Crews lock a drone's wing roots and its battery stop by hand, often in the rain, with one kind of thumb screw. You design the knob; a bought M5 stud, with a nylon patch against loosening, is fixed into it for good. On the wing the knob bears on a nylon seat 12 mm across with a 5.8 hole, and 39 of stud stands out below. Beside that seat the drone's rounded side stands 25 from the axis, and it leans away higher up. At the battery it bears on aluminium sheet with a 5.5 hole, 15 of stud stands out, and a wall rises 12 from the axis. Fingers apply about 0.6 N m. Four per aircraft make 400 a year.

Finger torque of 0.6 N m on an M5 thread clamps with 600 N at most, as the stud's nylon patch takes up part of it. The stem is 9 mm across, with its lower edge broken by 0.4. On the nylon seat, less the 5.8 hole, that leaves 26 mm² and 23 MPa, about half of what nylon bears. The stem also stays within the 12 mm seat.

The head is 19 across and 10 high, with 1 mm chamfers. At its rim 0.6 N m takes 63 N, and on a smooth rim wet fingers would slip before they reach that. So it has a straight knurl of 0.8 pitch, 19 across its crests, with 74 grooves 0.3 deep. Its radius of 9.5 passes the wall at the battery by 2.5 mm. The knob is 53 tall overall: its stem lifts the head 43 above the wing seat, where the drone's side has fallen back to over 60 from the axis and fingers get round it.

All of it but the knurl is round, and the lathe cuts that too, so it is turned from 7075 bar in one piece and anodised black. The blind thread is 15 deep in an 18 mm hole, so the longer stud can sit 11 deep and the shorter one 13, both held with locking compound.

The part in build123d (millimetres):

```python
"""Root knob."""

from build123d import *

ROOT_LOCK = (118, 116, 285, 338)
ROOT_KNOB = (19, 10)
KNOB_STEM = 9
KNOB_CHAMFER = 1
KNURL = (74, 0.3)  # straight, of 0.8 pitch: number and depth of its grooves
KNOB_THREAD = 15
KNOB_DRILL = 18
COARSE = {2: 0.4, 3: 0.5, 4: 0.7, 5: 0.8}  # pitches of ISO metric threads
Z = Vector(0, 0, 1)
CUT = Mode.SUBTRACT
UP = (Align.CENTER, Align.CENTER, Align.MIN)


def post(start, way, d, length, mode=Mode.ADD, at=Location()):
    with Locations(at * aim(start, way)):
        Cylinder(d / 2, length, align=UP, mode=mode)


def aim(at, way):
    return Plane(Vector(at), z_dir=way).location


def turned(profile, bore=0):
    with BuildPart() as piece:
        with BuildSketch(Plane.XZ):
            Polygon(*dict.fromkeys([(bore / 2, profile[0][1]), *profile, (bore / 2, profile[-1][1])]), align=None)
        revolve(axis=Axis.Z)
    return piece.part


def knob_profile(lock, head):
    """Radius and z of a thumb screw's knob, from its top to its seat on z = 0."""
    high, r, c = lock[3] - lock[2], head[0] / 2, KNOB_CHAMFER
    return [(r - c, high), (r, high - c), (r, high - head[1] + c), (r - c, high - head[1]), (KNOB_STEM / 2, high - head[1]), (KNOB_STEM / 2, 0.4), (KNOB_STEM / 2 - 0.4, 0)]


lock = ROOT_LOCK
head = ROOT_KNOB

with BuildPart() as piece:
    add(turned(knob_profile(lock, head)))
    with BuildSketch(Plane.XY.offset(lock[3] - lock[2] - head[1])):  # the knurl's grooves run out in the head's chamfers
        with PolarLocations(head[0] / 2, KNURL[0], start_angle=180 / KNURL[0]):
            Polygon((-KNURL[1], 0), (0.05, -KNURL[1] - 0.05), (0.05, KNURL[1] + 0.05), align=None)
    extrude(amount=head[1], mode=CUT)
    post((0, 0, 0), Z, 5, KNOB_THREAD, CUT)
    post((0, 0, 0), Z, 5 - COARSE[5], KNOB_DRILL, CUT)

result = piece.part
```
